Design the shaft of a 400 W servo motor: 5000 rpm, 3.8 Nm peak, 245 N sideways at -30 mm and 98 N endways. Zero is the mounting face, plus is rearwards. The customer's end is 12 h6 with its tip at -37.5, a 4 × 4 × 20 key and an M4 thread 15 mm deep. It leaves through a 15.8 mm hole from -3.7 to -2.3. Then come a bearing of 15 mm bore from -1 to 10, which must locate the shaft both ways; a rotor core of 18 mm bore from 17 to 62; a brake hub of 13 mm bore from 67 to 74, holding 2.1 Nm; and a brake magnet of 13 mm bore, not to be touched, from 78.5 to 94.5. A bearing of 10 mm bore follows from 95.9 to 103.9. The encoder's hub, 6 mm bore, seats at 104.7 and is held by an M3 screw. Yearly need: 30,000.

The diameters fall rearwards from one 20 mm collar between 10 and 17. Core, brake hub, rear bearing and encoder hub go on from behind, each to its own shoulder; the front bearing comes from the front. A circlip groove, 14.3 mm across and ending at -1, locks that bearing against the collar.

C45 is ample. Bending at the 12 mm shoulder is 245 × 25.8 / 170 = 37 MPa, and a 0.8 mm fillet eases the step there.

The shaft is turned, and its fits are ground between 60° centres in both ends, which keeps them coaxial. Bearing seats get 0.01 mm of interference, the brake hub's 0.03 mm. The core's seat is knurled, so it needs no grinding; the model draws this straight knurl, 0.2 mm deep, as a plain cylinder. Through the brake magnet the shaft is 12.2 mm, leaving 0.4 mm all round.

The keyway is 2.5 mm deep and starts 5 mm from the tip; 1.5 mm of steel remains between its floor and the M4 thread.

The model, in build123d:

```python
"""Shaft."""

import math
from build123d import *

THREADS = {2: (0.4, 1.6, 2.4), 2.5: (0.45, 2.05, 2.9), 3: (0.5, 2.5, 3.4), 4: (0.7, 3.3, 4.5)}
DRILL_POINT = 140
FRONT_BEARING = (15, 35, 11, 21.4)  # 6202, locates the shaft
REAR_BEARING = (10, 26, 8, 15.1)  # 6000, floats
FRONT_BEARING_Z = -1
KEEPER_Z = FRONT_BEARING_Z + FRONT_BEARING[2]
WAVE_FITTED = 1.4
CLIP_GROOVE_D = 14.3
CLIP_GROOVE_W = 1.1
STACK_Z = 18.5
STACK = 42
SHAFT_D, SHAFT_L, SHAFT_CHAMFER, STEP_CHAMFER = 12, 37.5, 0.7, 0.3  # h6
SHOULDER_Z, SHOULDER_FILLET = -4.2, 0.8
END_THREAD, END_THREAD_L, END_DRILL_L, END_SINK_D = 4, 15, 18, 6
KEY_W, KEY_L, KEYWAY_DEEP, KEY_FROM_TIP = 4, 20, 2.5, 5  # DIN 6885 A
KEY_Z = -SHAFT_L + KEY_FROM_TIP + KEY_L / 2
KEYWAY_W = KEY_W - 0.02  # P9
COLLAR_D, CORE_SEAT_D, NECK_D, HUB_SEAT_D, TAIL_D, STUB_D = 20, 18, 17, 13, 12.2, 6
BEARING_GRIP, CORE_GRIP, HUB_GRIP = 0.01, 0.04, 0.03  # on the diameter
STUB_Z, SHAFT_END = 104.7, 109.7
UNGROUND = (COLLAR_D, CORE_SEAT_D + CORE_GRIP, NECK_D, TAIL_D)
STUB_THREAD_L, STUB_DRILL_L, STUB_SINK_D = 7, 9, 3.6
BALANCE_T = 1.5
WALL_Z = 94.5
REAR_BEARING_Z = WALL_Z + WAVE_FITTED  # the wave washer lies between it and the brake's body
HUB_Z, HUB_L = 67, 7
CODE_HUB_PLAY = 0.03


def slope(length, angle):
    return length * math.tan(math.radians(angle))


def half_section(*points):
    """The (radius, z) outline of a round feature."""
    with BuildSketch(Plane.XZ) as section:
        with BuildLine():
            Polyline(*points, close=True)
        make_face()
    return section.sketch


def sleeve_section(outside, bore, low, high):
    return half_section((bore / 2, low), (outside / 2, low), (outside / 2, high), (bore / 2, high))


def from_above(y):
    """A plane over the motor at height y; its coordinates are (z, x)."""
    return Plane(origin=(0, y, 0), x_dir=(0, 0, 1), z_dir=(0, 1, 0))


def blind_thread(d, tapped, drill):
    """A tapped hole from z = 0 down, with the drill's point."""
    r = THREADS[d][1] / 2
    with BuildPart() as hole:
        revolve(half_section((0, 0), (d / 2, 0), (d / 2, -tapped), (r, -tapped), (r, -drill), (0, -drill - slope(r, 90 - DRILL_POINT / 2))), Axis.Z)
    return hole.part


def shaft_steps():
    """Diameter and rear end of each step, from the tip."""
    return [(SHAFT_D, SHOULDER_Z), (FRONT_BEARING[0] + BEARING_GRIP, KEEPER_Z), (COLLAR_D, STACK_Z - BALANCE_T), (CORE_SEAT_D + CORE_GRIP, STACK_Z + STACK + BALANCE_T + 0.5),
            (NECK_D, HUB_Z), (HUB_SEAT_D + HUB_GRIP, HUB_Z + HUB_L + STEP_CHAMFER), (TAIL_D, REAR_BEARING_Z), (REAR_BEARING[0] + BEARING_GRIP, STUB_Z), (STUB_D - CODE_HUB_PLAY, SHAFT_END)]


def shaft_outline(stock=0.0):
    """(radius, z) along the shaft; each step has a lead-in at the end from which its piece goes on. The fits may carry grinding stock."""
    points, start, last = [], -SHAFT_L, 0
    steps = [(d + 2 * stock * (d not in UNGROUND), end) for d, end in shaft_steps()]
    for (d, end), (following, _) in zip(steps, [*steps[1:], (0, 0)]):
        front = (STEP_CHAMFER if last else SHAFT_CHAMFER) * (d > last)
        rear = STEP_CHAMFER * (d > following)
        points += [(d / 2 - front, start), (d / 2, start + front)] if front else [(d / 2, start)]
        points += [(d / 2, end - rear), (d / 2 - rear, end)] if rear else [(d / 2, end)]
        start, last = end, d
    return points


with BuildPart() as shaft:
    revolve(half_section((0, -SHAFT_L), *shaft_outline(), (0, SHAFT_END)), Axis.Z)
    fillet([e for e in shaft.edges().filter_by(GeomType.CIRCLE) if abs(e.radius - SHAFT_D / 2) < 0.001 and abs(e.arc_center.Z - SHOULDER_Z) < 0.001], SHOULDER_FILLET)
    revolve(sleeve_section(COLLAR_D, CLIP_GROOVE_D, FRONT_BEARING_Z - CLIP_GROOVE_W, FRONT_BEARING_Z), Axis.Z, mode=Mode.SUBTRACT)
    with Locations(Location((0, 0, -SHAFT_L), (180, 0, 0))):
        add(blind_thread(END_THREAD, END_THREAD_L, END_DRILL_L), mode=Mode.SUBTRACT)
        CounterSinkHole(END_THREAD / 2, END_SINK_D / 2, 3, counter_sink_angle=60)
    with Locations((0, 0, SHAFT_END)):
        add(blind_thread(3, STUB_THREAD_L, STUB_DRILL_L), mode=Mode.SUBTRACT)
        CounterSinkHole(1.5, STUB_SINK_D / 2, 2, counter_sink_angle=60)
    with BuildSketch(from_above(SHAFT_D / 2 - KEYWAY_DEEP)):
        with Locations((KEY_Z, 0)):
            SlotOverall(KEY_L, KEYWAY_W)
    extrude(amount=KEY_W, mode=Mode.SUBTRACT)

result = shaft.part
```
